Each of a drone's six plug-in arms needs a fixed member that ties its coupling socket to the central frame and passes the motor leads. Measure inward from the socket's shoulder, where this part ends. The socket's 43.8 mm tail enters it for 62 mm and takes a 3 mm pin underneath at 54 mm. The frame block holds it in two 48.1 mm bores, at 150 to 160 mm and 206 to 216 mm. An upright 4 mm dowel, 7° off square to the axis, pokes up through its underside at 214 mm, and can locate it. A rotor lifts 150 N, 588 mm outside the shoulder. The yearly need is 720, in damp air.

At the outer bore the bending moment is 150 N x 738 mm = 111 N m. A 48 x 2 mm tube fits between bore and tail with 0.1 and 0.2 mm of play on the diameter for adhesive, and carries it at 111,000 / 3,190 = 35 MPa. Ordinary 6061-T6 is ample, so the part is sawn from drawn tube, 222 mm long, and runs about 6 mm past the inner bore. Ordinary drawn tube can be 0.1 to 0.2 mm out in diameter and roundness, which would use up the play, so gauge each length before sawing: at most 48.05 mm outside and at least 43.85 mm inside.

The dowel does the locating. A 4.05 mm notch, open at the inner end and about 10 mm deep, is cut in the lower wall only. It slides over the dowel as the tube goes in; its round end sets the depth and its sides stop the tube turning while the adhesive cures. The 3.05 mm pin hole is drilled in line with the notch, so the socket comes out upright too. A 0.8 mm chamfer leads the end through both bores.

The part in build123d (millimetres):

```python
"""Root tube. z = 0 is its inner end, 222 mm inside the socket's shoulder; z points outward along the arm, x toward the ground.

Names in _S are distances along the arm from the point where the six arms' axes meet, 312 mm inside the shoulder.
"""

import math
from build123d import *

def cos(angle):
    return math.cos(math.radians(angle))


def tan(angle):
    return math.tan(math.radians(angle))


RISE = 7
ARM_BLOCK_R = 128
DOWEL_X = 28
DOWEL_D = 4
TUBE_D, TUBE_WALL, TUBE_S = 48, 2, 90
TUBE_BORE = TUBE_D - 2 * TUBE_WALL
NOTCH_S, NOTCH_W = (ARM_BLOCK_R - DOWEL_X) / cos(RISE) - TUBE_BORE / 2 * tan(RISE), DOWEL_D + 0.05
HEAD_S = 312
ARM_PIN_HOLE = 3.05
SOCKET_PIN_S = 258
ROOT_TUBE = [(TUBE_BORE, 0, 0.3), (TUBE_D, 0, 0.8), (TUBE_D, HEAD_S - TUBE_S), (TUBE_BORE, HEAD_S - TUBE_S)]


def radial(angle, radius, z):
    """z points outward."""
    return Rot(0, 0, angle) * Pos(radius, 0, z) * Rot(0, 90, 0)


def corners(profile):
    """A turned profile of (diameter, z) or (diameter, z, chamfer) as (radius, z) points."""
    points, out = [Vector(p[0] / 2, p[1]) for p in profile], []
    for k, (p, at) in enumerate(zip(profile, points)):
        out += [at + (points[j % len(points)] - at).normalized() * p[2] for j in (k - 1, k + 1)] if len(p) > 2 else [at]
    return [(p.X, p.Y) for p in out]


def turned(profile):
    with BuildPart() as part:
        with BuildSketch(Plane.XZ):
            Polygon(*corners(profile), align=None)
        revolve(axis=Axis.Z)
    return part.part


def pin_at(s, d, start):
    """Underneath, on a diameter d of a piece that starts at this distance along the arm."""
    return radial(0, d / 2, s - start)


with BuildPart() as tube:
    add(turned(ROOT_TUBE))
    with BuildSketch(Plane.YZ):
        SlotCenterToCenter(2 * (NOTCH_S - TUBE_S), NOTCH_W, rotation=90)
    extrude(amount=TUBE_D, mode=Mode.SUBTRACT)
    with Locations(pin_at(SOCKET_PIN_S, TUBE_D, TUBE_S)):
        Cylinder(ARM_PIN_HOLE / 2, 10, mode=Mode.SUBTRACT)

result = tube.part
```
